A methane detector hangs under a drone in an open cage. The cage's top fits into a part that rests on four vibration buffers.

Datum: the centre of the cage's top face. Sizes in mm.
- Cage: 80 x 48 outside, corners rounded by 2.5. Its top must be located sideways.
- Four M3 screws come up from the cage at (±24, ±28.5). They are undone whenever the detector is taken out.
- Buffers: 10 across, with M4 studs pointing up at (±36, ±55). Their upper faces are 4 below the datum.
- Detector and cage weigh 0.7 kg; allow 6 g. A foam pad above the detector adds about 40 N.
- Steady vibration, outdoors.
- Quantity: 300 a year.

With 300 a year and several features on both faces, sintered nylon needs no tool and is tough enough for the job.

The lid is 6 mm thick. A socket 4 mm deep takes the cage's top with 0.3 mm of play all round, and its walls lean outward so that the cage finds its way in. Above it remains a 2 mm roof with a 32 x 20 mm opening.

The plan is 86 x 122 mm, with an ear over each buffer. Between the ears the edge is cut back to 31 mm from the centre line, where nothing needs support.

The cage screws are undone often, so they go into brass inserts, not into nylon. At 6 g they carry 0.7 x 9.81 x 6 = 41 N, plus the foam's 40, about 20 N each. The insert holes are 4 mm wide from above and narrow to 3.4 mm at a depth of 4 mm. The load therefore pulls each insert onto a shoulder, not out of its hole.

The part in build123d (millimetres):

```python
"""Cage lid. Lies on the dampers, with a socket for the cage's top at z = 0. The inserts go in from above, so that the load (80 N with the foam, at 6 g) draws them onto their shoulders."""

from build123d import *

M3_CLEAR = 3.4
M4_CLEAR = 4.5
CAGE = (80, 48)
CAGE_FLANGE_T = 4
LID_T = 2
CAGE_EAR_AT = (24, 28.5)
LID_PLAY = 0.3
INSERT_D = 4
INSERT_L = 4
DAMPER_AT = (36, 55)


def corners(x, y):
    return [(i * x, j * y) for i in (-1, 1) for j in (-1, 1)]


def outline(points, plane=Plane.XY):
    """A closed sketch through (x, y) or (x, y, corner radius)."""
    with BuildSketch(plane) as sketch:
        with BuildLine():
            Polyline(*[p[:2] for p in points], close=True)
        make_face()
        for p in points:
            if len(p) > 2 and p[2]:
                fillet(sketch.vertices().sort_by_distance((p[0], p[1], 0))[0], p[2])
    return sketch.sketch


def panel(x0, x1, y0, y1, radius=0, plane=Plane.XY):
    """A rectangle from corner to corner."""
    return outline([(x0, y0, radius), (x1, y0, radius), (x1, y1, radius), (x0, y1, radius)], plane)


def discs(points, d, plane=Plane.XY):
    with BuildSketch(plane) as sketch:
        with Locations(*points):
            Circle(d / 2)
    return sketch.sketch


def level(z):
    return Plane.XY.offset(z)


def both_sides(half):
    """A symmetric outline from its half at +y."""
    return half + [(p[0], -p[1], *p[2:]) for p in reversed(half)]


def flange_plan(z):
    x, y = DAMPER_AT[0] + 7, DAMPER_AT[1] + 6
    half = [(x, CAGE[1] / 2), (x, y, 5), (x - 12, y, 5), (x - 24, CAGE[1] / 2 + 7, 6), (24 - x, CAGE[1] / 2 + 7, 6), (12 - x, y, 5), (-x, y, 5), (-x, CAGE[1] / 2)]
    return outline(both_sides(half[1:-1]), level(z))


CAGE_SCREWS = corners(*CAGE_EAR_AT)

x, y = CAGE[0] / 2 + LID_PLAY, CAGE[1] / 2 + LID_PLAY
with BuildPart() as lid:
    extrude(flange_plan(LID_T), LID_T + CAGE_FLANGE_T, dir=(0, 0, -1))
    extrude(panel(-x, x, -y, y, 2.5), CAGE_FLANGE_T, dir=(0, 0, -1), taper=-5, mode=Mode.SUBTRACT)
    extrude(discs(corners(*DAMPER_AT), M4_CLEAR), CAGE_FLANGE_T, both=True, mode=Mode.SUBTRACT)
    extrude(discs(CAGE_SCREWS, M3_CLEAR), -CAGE_FLANGE_T, mode=Mode.SUBTRACT)
    extrude(discs(CAGE_SCREWS, INSERT_D, level(LID_T)), -INSERT_L, mode=Mode.SUBTRACT)
    extrude(panel(-16, 16, -10, 10, 6), LID_T, mode=Mode.SUBTRACT)

result = lid.part
```
